Two 6205 ball bearings carry each wheel of an outdoor inspection robot, and this piece keeps their outer rings apart. The rings sit in a 52 mm H7 bore with 40 mm between their facing sides, and each offers a flat face from about 45 to 50.5 mm diameter. A second sleeve, also 40 mm long, separates the inner rings; it turns with the shaft and has a 45 mm collar that must pass inside this piece. Sliding sideways, a wheel can push up to 600 N along the axis from one outer ring to the other. The two sleeves must agree closely in length, or the bearings are loaded against each other. The space is sealed against the weather. Forty are needed a year.

This is a plain ring in compression, so its length matters more than its strength. I turn it from 6061 tube, part it off and face it to 40 mm, with the second face held within 0.02 mm of the first.

The outside is 51.8 mm, which slides into the 52 mm bore by hand yet stays nearly central. A 3 mm wall leaves a 45.8 mm hole, so the turning collar has 0.4 mm of room all round. That wall also lands on the flat of the bearing rings.

Small 0.5 mm chamfers on the outer edges help it into the bore. They leave about 380 mm² of end face, and 600 N on that is under 2 MPa. Steel would add weight and gain nothing.

The model, in build123d:

```python
"""Bearing spacer."""

from build123d import *

AXLE_BEARING, AXLE_BEARING_AT = (25, 52, 15), (78, 133)  # 6205
SPACER_L = AXLE_BEARING_AT[1] - AXLE_BEARING_AT[0] - AXLE_BEARING[2]
SPACER_WALL = 3


def outline(points, plane=Plane.XZ):
    """A face through the points; (radius, height) for a turned piece."""
    with BuildSketch(plane) as sketch:
        with BuildLine():
            Polyline(*points, close=True)
        make_face()
    return sketch.sketch


def turned(lines):
    return outline(lines[0] + lines[1][::-1])


def bearing_spacer_lines():
    r = AXLE_BEARING[1] / 2 - 0.1
    return [(r - 0.5, 0), (r, 0.5), (r, SPACER_L - 0.5), (r - 0.5, SPACER_L)], [(r - SPACER_WALL, 0), (r - SPACER_WALL, SPACER_L)]


with BuildPart() as spacer:
    revolve(turned(bearing_spacer_lines()), Axis.Z)

result = spacer.part
```
